- Joins the folding front right arm of a spraying drone to its side frame.
- Datum: centre of the face where the arm butts. x runs out along the arm, y toward the hinge pin.
- Arm: butts with a ring 52 mm outside and 44 mm inside.
- Hinge: 10 mm pin at y = 37, square to x and y, with a 50 mm shoulder. The arm's barrel is 35.8 mm high over its bushes.
- Folded at 120 degrees, the arm offers a flat 10 mm from the pin's axis as a stop.
- Lock: a 7.9 mm catch pin body at x = -10.5, y = -34.2, 10 mm long; a 4 mm sensor at x = -19.5, along y.
- Frame: flat face 59 mm behind the datum along x. Its normal leans 30.3 degrees toward the pin and 2.3 degrees toward -z. Four M5 square to the face: 6 mm above it their axes pass y = -20 and 32, z = ±33.5, and they meet the face itself at y = -23 and 29.
- Load: 154 N m of bending at full thrust; 3 kN on the catch pin.
- Outdoors, wet. 20,000 a year.

The root must turn a skewed frame face into a square, stiff seat for the arm. At 20,000 a year a die pays, so it is cast in A380, drawn along the arm. Its outside spreads toward the flange, which gives the die its draft and widens the root's stance on the frame.

The flange is 6 mm thick. The butting ring is cast 0.3 mm proud and milled, because this face sets the arm's angle. The fork is milled to a 36 mm gap, 0.2 mm over the barrel, and to 49.8 mm outside, just inside the pin's shoulder. That leaves lugs of 6.9 mm, and both are reamed in line.

The catch pin sits in a lug that its draft leaves 9.3 mm thick at the pin: 3,000 N / (7.9 × 9.3 mm) is 41 MPa of bearing pressure. A cast rib meets the folded arm's flat. The feet of the fork and catch lugs are cored, so that they don't become thick lumps in the casting.

CAD program (CadQuery, mm):

```python
"""Front right root."""

import math
import cadquery as cq

SIDES = (1, -1)
POWDER_COAT = 0.07
BEAM_HALF = 140
SIDE_DEPTH = 25
FRONT = dict(beam=(324, 524), heading=60, rise=-5, hinge=80, hinge_roll=4, fold=120)
ARM_START_Y = 147
TUBE_BORE = 41
SLEEVE_D = 52
FLANGE_T = 6
ROOT_FLANGE, ROOT_SCREWS = (-40, 51, 40), [(y, z) for y in (-20, 32) for z in (-33.5, 33.5)]  # seen along the arm
PIN_Y = 37
PIN_D = 10
LUG_R = 10
LUG_NOSE = 9.4
FORK_GAP = 36
FORK_OUT = 49.8
STOP_RIB_END = -14.5
BUTT_STOCK = 0.3  # both butting faces are milled, and left bare of powder
CATCH = (-10.5, -35)
LOCK_LUG_T = 10
CATCH_BODY = (7.9, LOCK_LUG_T)
CATCH_THROW = 0.8
LEVER_BACK = -45.5
SENSOR_X, SENSOR_FACE, SENSOR_L = -19.5, -44.7, 27.5  # arm lock sensor under the lever's nose


def hinge_place(arm):
    """On the butting faces: x along the arm, the hinge pin on the +y side."""
    x, z = arm["beam"]
    start = cq.Location((x, ARM_START_Y, z), (arm["hinge_roll"], -arm["rise"], arm["heading"]))
    return start * cq.Location((arm["hinge"], 0, 0))


def rounded(length, width, radius):
    return cq.Sketch().rect(length, width).vertices().fillet(radius)


def oblong(length, width):
    return cq.Sketch().slot(length - width, width)


def draw(sketch, at, x0, x1, taper):
    """Extrudes a sketch, centred on (y, z), from x0 to x1; it narrows toward x1."""
    return cq.Workplane("YZ", origin=(x0, at[0], at[1])).placeSketch(sketch).extrude(x1 - x0, taper=taper)


def disc(d, x0, x1, taper):
    """Round boss or bore along the arm, d across at x0."""
    r1 = d / 2 - (x1 - x0) * math.tan(math.radians(taper))
    return cq.Workplane(obj=cq.Solid.makeCone(d / 2, r1, x1 - x0, cq.Vector(x0, 0, 0), cq.Vector(1, 0, 0)))


def beyond(plane):
    """All the space in front of a plane."""
    return cq.Workplane(plane).rect(600, 600).extrude(300)


def flange_plane(arm, above=0):
    """The face of the left side frame, as the hinge root sees it."""
    x, z = arm["beam"]
    frame = cq.Plane.named("ZX", (x, BEAM_HALF + SIDE_DEPTH + above, z))
    return cq.Plane(hinge_place(arm).inverse * cq.Location(frame))


def on_flange(arm, y, z, above=0):
    plane = flange_plane(arm, above)
    return cq.Vector((plane.origin - cq.Vector(0, y, z)).dot(plane.zDir) / plane.zDir.x, y, z)


def fold_stop(arm):
    """The plane in which the heel lies when the arm is folded."""
    fold = math.radians(arm["fold"])
    normal = cq.Vector(-math.sin(fold), math.cos(fold), 0)
    return cq.Plane(cq.Vector(0, PIN_Y, 0) + normal * (LUG_R + POWDER_COAT), cq.Vector(0, 0, 1), normal)


def root_casting(arm):
    """Drawn along the arm; every wall grows toward the flange."""
    y0, y1, half = ROOT_FLANGE
    reach, grown = -120, 120 * math.tan(math.radians(0.8))

    root = draw(rounded(y1 - y0 + grown, 2 * half + grown, 9), ((y0 + y1) / 2, 0), reach, 0, 0.8)
    root = root.cut(beyond(flange_plane(arm, FLANGE_T)))
    root = root.union(disc(SLEEVE_D + 2 * grown, reach, BUTT_STOCK, 0.8))

    lug = (
        cq.Workplane("XY")
        .polyline([(reach, 6), (-4, 8), (0, PIN_Y - LUG_R + 0.6), (LUG_NOSE, PIN_Y - LUG_R + 0.8),
                   (LUG_NOSE, PIN_Y + LUG_R - 0.8), (reach, PIN_Y + LUG_R + 2)])
        .close()
        .extrude(30, both=True)
        .edges("|Z and >X")
        .fillet(6.6)
    )
    for up in SIDES:  # fork lug
        plate = (
            cq.Workplane("XZ")
            .polyline([(reach, up * 16.6), (12, up * 17.8), (12, up * 25.1), (reach, up * 26.3)])
            .close()
            .extrude(-60)
        )
        root = root.union(lug.intersect(plate))

    root = root.union(draw(rounded(19, 44, 3), (17.3, 0), reach, -2, 0.6))  # web between the lugs
    stop_rib = draw(rounded(29, 8.6, 2), (35.5, 0), reach, STOP_RIB_END, 0.6)
    root = root.union(stop_rib.intersect(beyond(fold_stop(arm))))
    root = root.union(draw(rounded(23, LOCK_LUG_T + 0.4, 2), (LEVER_BACK + 12.5, 0), -50, -0.5, 0.8))  # lug of the catch pin

    root = root.cut(disc(TUBE_BORE + 3 + 2 * grown, reach, BUTT_STOCK, 0.8))
    root = root.cut(draw(rounded(28, 43, 7), (8.4, 0), reach, -6, 0.8))  # cores the lugs' feet
    for up in SIDES:
        foot = on_flange(arm, PIN_Y - 3.5, up * 21.5)
        core = draw(oblong(25, 4.8), (foot.y, foot.z), foot.x - 14, foot.x + 20, 1.5)
        root = root.cut(core.cut(beyond(flange_plane(arm, FLANGE_T + 1))))
    root = root.cut(draw(oblong(15, 5), (CATCH[1] - 0.5, 0), on_flange(arm, CATCH[1], 0).x - 12, SENSOR_X - 5, 1.5))  # cores the catch lug's foot
    return root.intersect(beyond(flange_plane(arm)))


def drill(at, along, d, depth):
    return cq.Workplane(obj=cq.Solid.makeCylinder(d / 2, depth + 1, at - along, along))


def root_holes(arm):
    down = cq.Vector(0, 0, -1)
    return [
        drill(cq.Vector(0, PIN_Y, FORK_OUT / 2), down, PIN_D, FORK_OUT + 2),
        drill(cq.Vector(CATCH[0], CATCH[1] + CATCH_THROW, LOCK_LUG_T / 2), down, CATCH_BODY[0] + 0.1, LOCK_LUG_T + 2),
        drill(cq.Vector(SENSOR_X, SENSOR_FACE, 0), cq.Vector(0, 1, 0), 4.1, SENSOR_L - 4),
        *[drill(on_flange(arm, y, z, FLANGE_T), flange_plane(arm).zDir * -1, 5.5, FLANGE_T + 1) for y, z in ROOT_SCREWS],
    ]


def hinge_root(arm):
    root = root_casting(arm)
    floor = PIN_Y - LUG_R - 0.6
    milling = cq.Workplane("ZX", origin=(0, floor, 0))
    for up in SIDES:
        root = root.cut(milling.pushPoints([(up * (FORK_GAP / 2 - 6), 0)]).slot2D(60, 12, 90).extrude(60 - floor))
        root = root.cut(
            milling.pushPoints([(up * (FORK_OUT / 2 + 7), 2)]).rect(14, 34).extrude(60 - floor).edges("|Y").fillet(6)
        )
    root = root.cut(cq.Workplane("YZ").circle((SLEEVE_D + 0.8) / 2).extrude(1))
    for hole in root_holes(arm):
        root = root.cut(hole)
    return root


result = hinge_root(FRONT).mirror("XY")
```
